Shape the shell over the electronics of a small three-rotor aircraft, 100 a year. Heights count from its rim, y runs aft. It stands on a base plate with M2 screws from below at (±10, -10.8) and (±14, 60.8), the rear pair ringed by cones 5 mm wide and 1.2 mm high. Three arms, up to 20 mm wide, lie flush in the plate's top and pass under the rim. Inside are boards 41 mm wide, centred at y = 37 and 25 mm high, two small radios, and a camera 28 mm across its side bosses, which pitches 0 to 45° about y = 3.5, height 24.6. The upper board's USB socket faces -x at y = 37, height 20.4, and needs an opening. An antenna socket with a 6.35 mm thread and a hexagon 8 mm across flats goes in the crown. Propellers 127 mm across turn at (±78, -55), height 21, and at (0, 119), height 46; the last tilts 40° each way about a fore-and-aft axis at height 13. Motor leads enter over both front arms and leave aft. Radio must pass, and the arms must flex freely.

Three propellers leave an egg-shaped space, so the shell is an egg 66 mm wide whose back draws in by 4 mm below the tail's blades. PETG lets radio through, and a 1.4 mm wall keeps it light.

Printing makes the inside do the work. Bosses clamp the camera from both cheeks, and the thin cheeks give enough to take up print error. Wedges in front of it stop its swing at 0 and 45°. Flats take the radios, and a hexagonal seat keeps the antenna socket from turning.

The rear sockets fit the base's cones with 0.2 mm of room, and four bosses hold M2 inserts. The rim is relieved by 0.6 mm over the arms, so a bending arm doesn't lift the shell. A 20 mm wide arch at the back lets out the tail's leads and warm air. It prints standing on its rim, with supports under the dome.

The model, in CadQuery:

```python
"""Pod. Here z = 0 is the ground under the aircraft, so the rim, from which the brief counts heights, lies at z = 47."""

import math
import cadquery as cq

FRONT_X, FRONT_Y = 78, -55  # front rotor axes
SWEEP = 43  # of the front arms, from the cross axis
M2_CLEAR = 2.4
INSERT_WALL, INSERT_L = 0.5, 4  # heat-set inserts M2
CLINCH_H = 1.5
LEAD_IN = 0.4  # chamfer on seats and bores
ARM_Z, ARM_T = 44, 3
ARM_TOP = ARM_Z + ARM_T
ARM_WIDE = 10  # half width
ARM_WIDE_FROM = 62
ARM_L, ARM_POINT = 99, 6  # from the motor to the root, whose corners are cut off
TIE_AT = 68
TAIL_ROOT, TAIL_HALF, TAIL_TAPER = 39, 6.5, (64, 78)  # the tail arm, along y
DECK_T = 3
DECK_TOP = ARM_TOP + DECK_T
STRAP_T = 1.6
TUNNEL_H = STRAP_T + 0.2
FLOOR_T = 1.4
BELLY_T = FLOOR_T + TUNNEL_H
BELLY_Z = ARM_Z - BELLY_T
BELLY_FIT = 0.3
POD_WALL = 1.4
POD_WAIST_Z, POD_TOP, POD_DOME_FULL = 64, 92.8, 2.2
POD_HALF, POD_NOSE, POD_WIDE_Y, POD_APEX_Y = 33, -21.5, 21, 4
POD_REAR, POD_REAR_FULL = 68, 2.8
POD_BACK, POD_BACK_RISE = 4, 0.6  # its back draws in by this much, over this part of the dome's height, clear of the tail's blades
POD_TUCK = (2, 5.5, 1.5)  # by how much the sides, the chin and the rear draw in at the rim
CHIN_SCREWS, REAR_SCREWS = ([(side * x, y) for side in (1, -1)] for x, y in ((10, -10.8), (14, 60.8)))
POD_SCREWS = CHIN_SCREWS + REAR_SCREWS
POD_BOSS_R = 3.7
POD_BOSS_H = 8
SPIGOT_R, SPIGOT_H, SPIGOT_PLAY = (2.5, 2.15), 1.2, 0.2  # two cones round the rear screws locate the pod
WINDOW_W, WINDOW_L, WINDOW_LEAN = 20, 31, 37  # the camera's opening
WINDOW_Y, WINDOW_Z = -15, 82
SNOUT = [(0, 1.5), (0.5, 2.2), (1.5, 2.6), (3, 3.1), (5, 4), (7, 5), (9, 5.9), (11, 6.7), (13, 7.2)]  # depth behind the rim, width beyond the opening
LIP = [(-2.5, 3.2), (0.2, 0.5), (0.8, 0), (4, 0)]  # the opening itself, likewise
CHEEK_HOLE, CHEEK_BOSS, CHEEK_FLOOR = 4.4, 8, 3
ARCH_W, ARCH_TOP = 20, 72  # tail leads and cooling air leave here
NOTCH_W, NOTCH_H, NOTCH_AT = 10, 5.5, 5  # for the front motors' leads
RIM_RELIEF = 0.6  # over the arms, so that they flex without loading the shell
USB_W, USB_H = 13, 9
RADIO_X, RADIO_Y, RADIO_Z = 27, 21, 68  # a flat in each side for transmitter and receiver
STACK_Y = 37
BOARD_W = 36
BOARD_T = 1.6
SPACER_LOW = 4
SPACER_HIGH = 6
RING_SQUEEZED = 1.25
ESC_Z = DECK_TOP + CLINCH_H + SPACER_LOW
ESC_TOP = ESC_Z + BOARD_T
RING_Z = ESC_TOP + SPACER_HIGH
CONTROL_Z = RING_Z + RING_SQUEEZED
CONTROL_TOP = CONTROL_Z + BOARD_T
TAPE_L = 16
TAPE_H = 8
CAMERA_Y = 3.5
CAMERA_Z = 71.6
CAMERA_RANGE = (0, 45)
CAMERA_D = 13
CAMERA_SPAN = 28
STOP_X, STOP_L = 9.5, 9
ANTENNA_Y, ANTENNA_Z, ANTENNA_LEAN = 40, 82.7, 15
SMA_HOLE = 6.5
SMA_AF = 8
SMA_SEAT_T = 2
SMA_NUT_T = 1.6
SMA_WELL = 13
ARMS = [
    cq.Location(cq.Vector(FRONT_X, FRONT_Y, 0), cq.Vector(0, 0, 1), -SWEEP),
    cq.Location(cq.Vector(-FRONT_X, FRONT_Y, 0), cq.Vector(0, 0, 1), 180 + SWEEP),
]
WINDOW = cq.Plane.XY((0, WINDOW_Y, WINDOW_Z)).rotated((90 - WINDOW_LEAN, 0, 0))
ANTENNA = cq.Plane.XY((0, ANTENNA_Y, ANTENNA_Z)).rotated((-ANTENNA_LEAN, 0, 0))
POD_SEATS = [*[(x, y, ARM_TOP) for x, y in CHIN_SCREWS], *[(x, y, ARM_TOP + SPIGOT_H) for x, y in REAR_SCREWS]]  # where the inserts begin


def superellipse(turn, full):
    """The point at that angle on a unit oval; full is 2 for a circle, and more for a squarer one."""
    c, s = math.cos(turn), math.sin(turn)
    r = (abs(c) ** full + abs(s) ** full) ** (-1 / full)
    return r * c, r * s


def egg_ring(z, size, tuck, wall, back=0):
    """A level outline of the pod: its plan, drawn in by tuck and back and shrunk to size about the apex."""
    half, nose, rear = POD_HALF - wall - tuck * POD_TUCK[0], POD_NOSE + wall + tuck * POD_TUCK[1], POD_REAR - wall - tuck * POD_TUCK[2] - back
    points = []
    for k in range(24):
        reach, full = (rear - POD_WIDE_Y, POD_REAR_FULL) if k < 12 else (POD_WIDE_Y - nose, 2)
        u, v = superellipse(k * math.pi / 12, full)
        points.append(cq.Vector(size * half * u, POD_APEX_Y + size * (POD_WIDE_Y + reach * v - POD_APEX_Y), z))
    return cq.Wire.assembleEdges([cq.Edge.makeSpline(points[6:] + points[:6], periodic=True, parameters=list(range(25)))])


def egg(wall):
    """The pod's body, or with a wall the room in it. Both run on below the rim."""
    skirt = POD_WAIST_Z - ARM_TOP
    rings = [egg_ring(POD_WAIST_Z - skirt * f, 1, f * f, wall) for f in (1.1 + wall / 20, 0.84, 0.56, 0.28)]
    for turn in range(0, 89, 8):
        size, rise = superellipse(math.radians(turn), POD_DOME_FULL)
        back = POD_BACK * math.sin(min(rise / POD_BACK_RISE, 1) * math.pi / 2) ** 2
        rings.append(egg_ring(POD_WAIST_Z + (POD_TOP - wall - POD_WAIST_Z) * rise, size, 0, wall, back))
    return cq.Workplane(obj=cq.Solid.makeLoft(rings))


def snout(rows, ruled=False):
    """A flaring stadium behind the camera's opening, through rows of depth and extra width."""
    rings = [
        cq.Workplane(WINDOW).workplane(offset=-depth).slot2D(WINDOW_L + 2 * more, WINDOW_W + 2 * more, 90).val()
        for depth, more in rows
    ]
    return cq.Workplane(obj=cq.Solid.makeLoft(rings, ruled))


room = egg(POD_WALL).union(snout([(depth, more - POD_WALL) for depth, more in SNOUT[2:]]))

for x, y in POD_SCREWS:  # bosses for the inserts
    room = room.cut(
        cq.Workplane("XY", origin=(x, y, BELLY_Z))
        .transformed(rotate=(0, 0, math.degrees(math.atan2(y - POD_WIDE_Y, x))))
        .center(5, 0)
        .slot2D(10 + 2 * POD_BOSS_R, 2 * POD_BOSS_R)
        .extrude(ARM_TOP + POD_BOSS_H - BELLY_Z)
    )

# bosses that clamp the camera; the thin cheeks give what the print strays
boss_l = LEAD_IN + POD_HALF - CAMERA_SPAN / 2
cheeks = (
    cq.Workplane("XY", origin=(CAMERA_SPAN / 2, CAMERA_Y, CAMERA_Z))
    .polyline([(0, 0), (0, CHEEK_BOSS / 2 - LEAD_IN), (LEAD_IN, CHEEK_BOSS / 2), (boss_l, CHEEK_BOSS / 2 + 2), (boss_l, 0)])
    .close()
    .revolve(360, (0, 0, 0), (1, 0, 0))
    .mirror("YZ", union=True)
)
room = room.cut(cheeks)

# wedges on which the camera's face stops at both ends of its swing
low, high = (cq.Location(cq.Vector(CAMERA_Y, CAMERA_Z, 0), cq.Vector(0, 0, 1), -pitch) for pitch in CAMERA_RANGE)
ridge = CAMERA_D / 2 * math.tan(math.radians(CAMERA_RANGE[1] - CAMERA_RANGE[0]) / 2)
corners = [
    low * cq.Location(cq.Vector(-CAMERA_D / 2, ridge, 0)),
    low * cq.Location(cq.Vector(-CAMERA_D / 2, STOP_L, 0)),
    high * cq.Location(cq.Vector(-CAMERA_D / 2, -STOP_L, 0)),
]
wedges = (
    cq.Workplane("YZ", origin=(STOP_X, 0, 0))
    .polyline([corner.toTuple()[0][:2] for corner in corners])
    .close()
    .extrude(POD_HALF)
    .mirror("YZ", union=True)
)
room = room.cut(wedges)

# flats for the two radios
top, bottom, deep = RADIO_Z + TAPE_H / 2 + 0.5, RADIO_Z - TAPE_H / 2 - 0.5, POD_HALF - RADIO_X
flats = (
    cq.Workplane("XZ", origin=(0, RADIO_Y, 0))
    .polyline([(RADIO_X, top), (RADIO_X, bottom), (POD_HALF, bottom - deep), (POD_HALF, top)])
    .close()
    .extrude(TAPE_L / 2 + 0.5, both=True)
    .mirror("YZ", union=True)
)
room = room.cut(flats)

# the antenna socket's seat
room = room.cut(
    cq.Workplane(ANTENNA).workplane(offset=-SMA_SEAT_T - SMA_NUT_T).circle(SMA_WELL / 2 + POD_WALL).extrude(15)
)

pod = (
    egg(0)
    .union(snout(SNOUT))
    .cut(room)
    .cut(cq.Workplane("XY").box(300, 300, ARM_TOP, centered=(True, True, False)))
    .cut(snout(LIP, ruled=True))
)

for side in (1, -1):
    pod = pod.cut(
        cq.Workplane("YZ", origin=(side * CAMERA_SPAN / 2, CAMERA_Y, CAMERA_Z))
        .circle(M2_CLEAR / 2)
        .extrude(2 * CHEEK_FLOOR, both=True)
    ).cut(
        cq.Workplane("YZ", origin=(side * (CAMERA_SPAN / 2 + CHEEK_FLOOR), CAMERA_Y, CAMERA_Z))
        .circle(CHEEK_HOLE / 2)
        .extrude(side * POD_HALF)
    )

pod = pod.cut(cq.Workplane(ANTENNA).circle(SMA_WELL / 2).extrude(15))
pod = pod.cut(cq.Workplane(ANTENNA).circle(SMA_HOLE / 2).extrude(2 * SMA_SEAT_T, both=True))
pod = pod.cut(  # keeps the socket from turning
    cq.Workplane(ANTENNA)
    .workplane(offset=-SMA_SEAT_T)
    .polygon(6, (SMA_AF + 0.4) / math.cos(math.pi / 6))
    .extrude(-2 * SMA_NUT_T)
)

for x, y in REAR_SCREWS:
    pod = pod.cut(
        cq.Workplane(obj=cq.Solid.makeCone(*[r + SPIGOT_PLAY for r in SPIGOT_R], SPIGOT_H, cq.Vector(x, y, ARM_TOP)))
    )

bore_r, bore_l = 1 + INSERT_WALL, INSERT_L + 1.2
bore = (
    cq.Workplane("XZ")
    .polyline([(0, 0), (bore_r + LEAD_IN, 0), (bore_r, LEAD_IN), (bore_r, bore_l), (0, bore_l)])
    .close()
    .revolve(360, (0, 0, 0), (0, 1, 0))
)
for seat in POD_SEATS:
    pod = pod.cut(bore.translate(seat))

pod = pod.cut(
    cq.Workplane("XZ", origin=(0, POD_REAR - 11, ARM_TOP)).slot2D(2 * (ARCH_TOP - ARM_TOP), ARCH_W, 90).extrude(-15)
)

for arm, side in zip(ARMS, (1, -1)):
    notch = (
        cq.Workplane("YZ", origin=(-TIE_AT, side * NOTCH_AT, ARM_TOP))
        .rect(NOTCH_W, 2 * NOTCH_H)
        .extrude(-12)
        .edges("|X")
        .fillet(3)
    )
    relief = (
        cq.Workplane("XY")
        .box(ARM_L - ARM_WIDE_FROM, 2 * (ARM_WIDE + BELLY_FIT), RIM_RELIEF, centered=(False, True, False))
        .translate((-ARM_L, 0, ARM_TOP))
    )
    for tool in (notch, relief):
        pod = pod.cut(cq.Workplane(obj=tool.val().moved(arm)))

tail_side = [(ARM_WIDE - ARM_POINT, TAIL_ROOT), (ARM_WIDE, TAIL_ROOT + ARM_POINT), (ARM_WIDE, TAIL_TAPER[0]), (TAIL_HALF, TAIL_TAPER[1])]
pod = pod.cut(
    cq.Workplane("XY", origin=(0, 0, ARM_TOP))
    .polyline(tail_side + [(-x, y) for x, y in tail_side[::-1]])
    .close()
    .offset2D(BELLY_FIT, "intersection")
    .extrude(RIM_RELIEF)
    .edges("|Z")
    .fillet(4 + BELLY_FIT)
)

pod = pod.cut(
    cq.Workplane("YZ", origin=(-BOARD_W / 2, STACK_Y, CONTROL_TOP + 1.4))
    .rect(USB_W, USB_H)
    .extrude(-POD_HALF)
    .edges("|X")
    .fillet(3)
)

result = pod
```
